Ten propeller motors on a spraying drone each turn on one of these, 1,500 a year, at up to 4,900 rpm with 73 N of thrust that pulls one way on upright motors and the other way on hanging ones. Above the mounting face, two bearings of 10 mm bore sit at 3 to 9 mm and 25 to 31 mm, with inner rings 13.8 mm outside; the motor's bell has a 10 mm bore from 37.5 to 44 mm, and above it the propeller and its hub centre on 10 mm bores, under a cap at 64 mm. The propeller is screwed to the bell, so its torque bypasses this part; a shaft clip 1 mm thick has room below the lower bearing, and spray can get in.

Thrust comes from both directions, so both ends of the bearing pair need a stop. A 13 mm collar between 31 and 37.5 mm bears on the upper inner ring, just inside its 13.8 mm edge, and also sets the bell's height. Below the lower bearing a 9.6 mm groove takes the clip.

The shaft is 420 stainless, turned with stock on its seats, hardened to 48 HRC, then ground in one holding so that bearings, bell and propeller share an axis. With seats out to both ends, that holding must be between centres, so each end has a 2 mm centre hole with a 60° countersink 4 mm wide. Sharp corners where the upper journal and the bell's seat meet the collar couldn't be ground, and a radius left there could hold bearing or bell off the collar. Each seat therefore ends at the collar in a relief groove 1 mm wide, turned to 9.6 mm diameter before hardening. It is passivated against the spray.

Each length has its own fit. The bearing journals are 10.004 mm, a light press. Between them the shaft drops to 9.9 mm, so the upper bearing, once pressed past the lower journal, slides freely until it reaches its seat. The bell's seat is 10.04 mm, a firm press that holds the thrust. Above it 9.96 mm lets hub and propeller slip on by hand. The top ends at 62 mm, 2 mm under the cap.

CAD program (CadQuery, mm):

```python
"""Motor shaft."""

import cadquery as cq

STATOR_Z = 13
STATOR_H = 18
BEARING_W = 6
LOW_BEARING_Z = 3
HIGH_BEARING_Z = STATOR_Z + STATOR_H - BEARING_W
BELL_CEILING = 37.5
BELL_BOSS_Z = 44
SHAFT_D, SHAFT_COLLAR_D, SHAFT_END, SHAFT_TOP, SHAFT_GROOVE_D, CIRCLIP_T = 10, 13, 0.8, 62, 9.6, 1


def lathe(profile):
    """A solid of revolution about z through (radius, z) corners."""
    return cq.Workplane("XZ").polyline(profile).close().revolve(360, (0, 0, 0), (0, 1, 0))


STATOR_TOP = STATOR_Z + STATOR_H
SHAFT_JOURNAL_D, SHAFT_WAIST_D, SHAFT_PRESS_D, SHAFT_PILOT_D = SHAFT_D + 0.004, SHAFT_D - 0.1, SHAFT_D + 0.04, SHAFT_D - 0.04  # the journals are k5
SHAFT_GROOVE_Z, SHAFT_WAIST = LOW_BEARING_Z - CIRCLIP_T - 0.1, (LOW_BEARING_Z + BEARING_W, HIGH_BEARING_Z)
RELIEF_W = 1  # the grinding wheel runs out here, at both faces of the collar; as deep as the clip's groove
CENTRE_HOLE = [(0, 4.5), (1, 3.9), (1, 3**0.5), (2, 0)]  # radius and depth: a 2 mm drill and a 60° countersink, for grinding between centres

journal, waist, press, pilot, collar, groove = (d / 2 for d in (SHAFT_JOURNAL_D, SHAFT_WAIST_D, SHAFT_PRESS_D, SHAFT_PILOT_D, SHAFT_COLLAR_D, SHAFT_GROOVE_D))
low, high = SHAFT_WAIST

result = lathe([*[(r, SHAFT_END + depth) for r, depth in CENTRE_HOLE], (journal - 0.3, SHAFT_END), (journal, SHAFT_END + 0.3), (journal, SHAFT_GROOVE_Z), (groove, SHAFT_GROOVE_Z), (groove, LOW_BEARING_Z), (journal, LOW_BEARING_Z),
              (journal, low), (waist, low), (waist, high), (journal, high), (journal, STATOR_TOP - RELIEF_W), (groove, STATOR_TOP - RELIEF_W), (groove, STATOR_TOP),
              (collar, STATOR_TOP), (collar, BELL_CEILING), (groove, BELL_CEILING), (groove, BELL_CEILING + RELIEF_W), (press, BELL_CEILING + RELIEF_W), (press, BELL_BOSS_Z), (pilot, BELL_BOSS_Z), (pilot, SHAFT_TOP - 0.5), (pilot - 0.5, SHAFT_TOP), *[(r, SHAFT_TOP - depth) for r, depth in CENTRE_HOLE[::-1]]])
```
